A lift cylinder is pinned at each end between two steel plates. Design the pin.

Take the outer face of the first plate as zero.

- The plates are 12 mm thick with a 27 mm gap, and their holes are 20.2 mm.
- The cylinder's eye is 25 mm wide with a 20.2 mm bore.
- The force is up to 13.2 kN at the relief valve's setting.
- A 5 mm keeper plate is screwed flat on the zero face. Its straight edge passes 6 mm from the pin's axis, and its screw holes let it shift 0.3 mm each way.
- The pin must neither walk out nor turn, and must draw out by hand once the keeper is off.
- The plates are welded, so the gap may vary by a few millimetres.
- Indoor use; 300 a year.

Bending governs here, not shear. Between plate centres 39 mm apart and with the force spread over a 25 mm eye, the moment is 6,600 x 13.25 = 87,000 N mm. On a 19.95 mm pin that makes 112 MPa, while double shear gives only 21 MPa. Heat-treated 42CrMo4 carries this with a wide margin and resists wear in the eye.

The pin is turned from bar to 19.95 mm, which slides in the 20.2 mm holes. One slot is then milled across it, 5.2 mm wide and 4 mm deep, and the pin is zinc-plated last. The 5 mm keeper lies in this slot, so its edge stops turning and its faces stop the pin from walking. The slot clears that edge by only 0.05 mm, while the pin can sink 0.125 mm in its holes. So the keeper is screwed down with the pin resting against the side of the holes that takes the load; the play in its screw holes allows this, and the cylinder's force then stays off the keeper.

About 10 mm of pin stands outside the slot as a grip. The far end passes the second plate by 6 mm, which covers the welding tolerance. Both ends are chamfered for entry.

CAD program (FreeCAD, mm):

```python
"""Cylinder pin."""

import FreeCAD as App
import Part
from FreeCAD import Vector

LUG_T = 12
LUG_GAP = 27
PIN_D = 20
PIN_KEEPER_T = 5
PIN_SLOT_DEEP = 4


def block(x, y, z):
    """A box between the limits x, y and z."""
    return Part.makeBox(x[1] - x[0], y[1] - y[0], z[1] - z[0], Vector(x[0], y[0], z[0]))


PIN_ENDS = (-15, 2 * LUG_T + LUG_GAP + 6)  # it stands well through the far plate, however the two were welded
PIN = [(PIN_D - 2, PIN_ENDS[0]), (PIN_D - 0.05, PIN_ENDS[0] + 1), (PIN_D - 0.05, PIN_ENDS[1] - 1), (PIN_D - 2, PIN_ENDS[1])]
PIN_SLOT, PIN_FLAT = (-PIN_KEEPER_T - 0.1, 0.1), PIN_D / 2 - PIN_SLOT_DEEP - 0.05

(d0, z0), (d1, z1), (d2, z2), (d3, z3) = PIN
lower_end = Part.makeCone(d0 / 2, d1 / 2, z1 - z0, Vector(0, 0, z0))
shank = Part.makeCylinder(d1 / 2, z2 - z1, Vector(0, 0, z1))
upper_end = Part.makeCone(d2 / 2, d3 / 2, z3 - z2, Vector(0, 0, z2))

part = shank.multiFuse([lower_end, upper_end]).removeSplitter()
part = part.cut(block((-PIN_D, PIN_D), (-PIN_D, -PIN_FLAT), PIN_SLOT))

result = part.removeSplitter()
Part.show(result)
```
